This rotor draws pool water up through a robot's filter and throws it out of the top. An upright motor turns it at 3,000 rpm, anticlockwise seen from above, and can give 0.1 N m. Heights are from the shaft's end. The shaft is 6 mm across, with a flat that leaves 5.5 mm over the last 10 mm, and is tapped M3. A guide ring surrounds the rotor with a bore of 67.5 mm at −11, narrowing to 67 mm at +7. The shaft seal's housing ends at −16.6, and an outlet grille begins at +19.5. At least 3 l/s is wanted. Water is chlorinated, with fine sand; 20,000 a year.

With the motor's torque fixed, pitch is the main choice. At 32 mm and 50 turns a second the water would rise at 1.6 m/s. Between a 13 mm hub and a 65 mm tip circle that is 5.1 l/s, which leaves room for 40 % of slip. I expect it to use about the full 0.1 N m, to be tested; a steeper pitch would ask for more.

The tips clear the ring by about 1.1 mm. Three left-handed blades each span 92°, so they leave gaps of 28° and never overlap. The mould can then open straight along the shaft. Measured along the shaft, the blades are 1.2 mm thick at their edges and 2.4 mm in the middle.

Glass-filled polypropylene is stiff and takes up hardly any water. The hub has a D-shaped bore 10 mm deep, closest at its end, and a 3 mm floor for the M3 screw.

The part in FreeCAD (millimetres):

```python
"""Propeller. z points up along the shaft, whose end lies at z = 214: take 214 off to get the brief's heights."""

import math
import FreeCAD as App
import Part
from FreeCAD import Vector


def tan(degrees):
    return math.tan(math.radians(degrees))


DRAFT = 1  # walls, degrees
RIB_DRAFT = 0.65  # ribs, bosses, bores and seats
SHUT_DRAFT = 4  # where one half of a mould shuts on the other
M3_CLEAR_D = 3.4
SIDES = (-1, 1)
SHAFT_D = 6
SHAFT_FLAT = 5.5
FLAT_L = 10
PUMP_Z = 178
PUMP_SHAFT_L = 36
PUMP_SHAFT_END = PUMP_Z + PUMP_SHAFT_L
PROPELLER_R, PROPELLER_PITCH, PROPELLER_BLADES, BLADE_SPAN, PROPELLER_Z, PROPELLER_HUB_D = 32.5, 32, 3, 92, 209.6, 13
BLADE_RISE = PROPELLER_PITCH * BLADE_SPAN / 360
SEAM = 103  # degrees; between two blades and within the shaft's flat, where a round face's seam splits nothing
ORIGIN, Z_AXIS = Vector(0, 0, 0), Vector(0, 0, 1)


def profile(*points):
    """A closed wire through points."""
    vectors = [Vector(*p) for p in points]
    return Part.makePolygon(vectors + vectors[:1])


def rectangle(x0, x1, y0, y1, z):
    return profile((x0, y0, z), (x1, y0, z), (x1, y1, z), (x0, y1, z))


def slab(x0, x1, y0, y1, z0, z1, draft=RIB_DRAFT):
    """A block that has these sizes at z0 and narrows toward z1 by its draft."""
    d = abs(z1 - z0) * tan(draft)
    return Part.makeLoft([rectangle(x0, x1, y0, y1, z0), rectangle(x0 + d, x1 - d, y0 + d, y1 - d, z1)], True, True)


def turned(*points):
    """The solid of revolution of a profile (r, z) about z."""
    face = Part.Face(profile(*[(r, 0, z) for r, z in points]))
    return face.revolve(ORIGIN, Z_AXIS, 360).rotated(ORIGIN, Z_AXIS, SEAM)


def post(d, z0, z1, draft=RIB_DRAFT):
    """A round boss or core pin that has the diameter d at z0 and narrows toward z1."""
    return turned((0, z0), (d / 2, z0), (d / 2 - abs(z1 - z0) * tan(draft), z1), (0, z1))


def bore(d, z0, z1):
    return post(d, z0, z1, 0)


def d_bore(mouth, end, draft=RIB_DRAFT, play=0.04):
    """For a 6 mm shaft with its flat toward +y; closest at its end."""
    return post(SHAFT_D + play, end, mouth, -draft).common(slab(-5, 5, -5, SHAFT_FLAT - SHAFT_D / 2 + play / 2, end, mouth, -draft))


def helicoid(r0, r1, below, above, span=BLADE_SPAN):
    """A solid that follows the blade's left-handed screw surface, which lifts the water when it turns anticlockwise seen from above.
    below and above give its faces' heights from that surface's, at each share of the span."""
    sections = []
    for k in range(7):
        angle = BLADE_SPAN / 2 + span * (k / 6 - 0.5)
        z = PROPELLER_Z + PROPELLER_PITCH * angle / 360
        direction = math.radians(BLADE_SPAN - angle)
        x, y = math.cos(direction), math.sin(direction)
        sections.append(profile(*[(r * x, r * y, h(z, k / 6)) for r, h in ((r0, below), (r1, below), (r1, above), (r0, above))]))
    return Part.makeLoft(sections, True, False, False, 8)


def under_blade(r, foot, span=BLADE_SPAN):
    """What lies below a blade's screw surface, out to r; from each of the blade's edges it slopes down to foot."""
    inner = PROPELLER_HUB_D / 2 - 0.8
    slopes = [
        profile((inner, s, foot), (inner, s, edge - 2), (inner, 0, edge), (inner, s * (foot - edge) * tan(SHUT_DRAFT), foot))
        for s, edge in zip(SIDES, (PROPELLER_Z, PROPELLER_Z + BLADE_RISE))
    ]
    lower, upper = [Part.Face(slope).extrude(Vector(r - inner, 0, 0)) for slope in slopes]
    core = helicoid(inner, r, lambda z, share: foot, lambda z, share: z, span)
    return core.fuse(upper).fuse(lower.rotated(ORIGIN, Z_AXIS, BLADE_SPAN)).removeSplitter()


def half(share):
    return 0.6 + 2.4 * share * (1 - share)


blade = helicoid(PROPELLER_HUB_D / 2 - 1, PROPELLER_R, lambda z, share: z - half(share), lambda z, share: z + half(share))
r, low, top = PROPELLER_HUB_D / 2, PUMP_SHAFT_END - FLAT_L, PROPELLER_Z + BLADE_RISE + 2
root = under_blade(r + 1, low, BLADE_SPAN - 0.4).common(post(PROPELLER_HUB_D + 0.1, low, top, -DRAFT))  # under a blade the hub's draft runs the other way

hub = turned((0, low), (r, low), (r - 0.25, top - 1), (r - 1, top), (0, top))
blades = [shape.rotated(ORIGIN, Z_AXIS, 360 / PROPELLER_BLADES * i) for i in range(PROPELLER_BLADES) for shape in (blade, root)]
propeller = hub.multiFuse(blades).removeSplitter()
for hole in (d_bore(low, PUMP_SHAFT_END), bore(M3_CLEAR_D, PUMP_SHAFT_END, top), post(7, PUMP_SHAFT_END + 3, top, -DRAFT)):
    propeller = propeller.cut(hole)

result = propeller
Part.show(result)
```
